We need the piece that joins a turning wafer table to its hollow spindle inside a sputtering chamber. Heights count from the table's underside, on the spindle's axis.

- The table stands on a ceramic ring, 110 mm outside, 32.5 mm inside, 10 mm thick. A 60 x 3 mm O-ring in its lower face, at -10, needs a seat: air inside, vacuum outside.
- The stainless spindle, 50 mm across, ends in a 45 mm spigot from -22 to -16.
- An earthed stainless disc, 584 mm across, 2 mm thick, with a 130 mm hole, must lie 3.2 mm under the table.
- A live boss, 32 mm across, reaches down through the ring to -7. Keep at least 7 mm of air path from it to earthed metal.

Table and load weigh about 43 kg and turn at 10 rpm with 12 N m. 25 a year.

Three things meet here: a vacuum seal, a weld to the spindle and an exact gap under the table. All are round, so I turn the hub from 304 bar. It welds to the stainless spindle and disc, and suits the vacuum.

The top has a recess 110.2 mm wide, which centres the ceramic ring with 0.1 mm all round. Its depth sets the gap: 10 mm of ring, less 4.8 mm of recess and 2 mm of disc, leaves 3.2 mm. The rim is 160 mm across, so the disc gets a seat 15 mm wide outside its hole.

Underneath, a socket 45 mm wide and 6 mm deep takes the spindle's spigot. Above it the bore is 42 mm. From the live boss, the air path runs 3 mm down to the ring's edge and 4.75 mm outward, 7.75 mm in all. The recess floor still starts well inside the 60 mm O-ring.

The part in OpenSCAD (millimetres):

```openscad
// Spindle hub. z = 0 is its underside, 22 mm below the table's underside.
// TABLE_TOP, TABLE_Z and HUB_Z are heights over the floor.

$fn = 192;

TABLE_TOP = 1123;
TABLE_T = 16;
TABLE_LID_T = 4;
TABLE_Z = TABLE_TOP - TABLE_T - TABLE_LID_T;
DARK_SPACE = 3.2;
HUB_BORE = 42;
HUB_Z = 1081;

// A profile of (r, z) about z.
module turned(profile) {
    rotate_extrude()
        polygon(profile);
}

top = TABLE_Z - DARK_SPACE - 2 - HUB_Z;

module hub() {
    turned([
        [HUB_BORE / 2, 6],
        [22.5, 6],
        [22.5, 0],
        [80, 0],
        [80, top],
        [55.1, top],
        [55.1, TABLE_Z - 10 - HUB_Z],
        [HUB_BORE / 2, TABLE_Z - 10 - HUB_Z]
    ]);
}

hub();
```
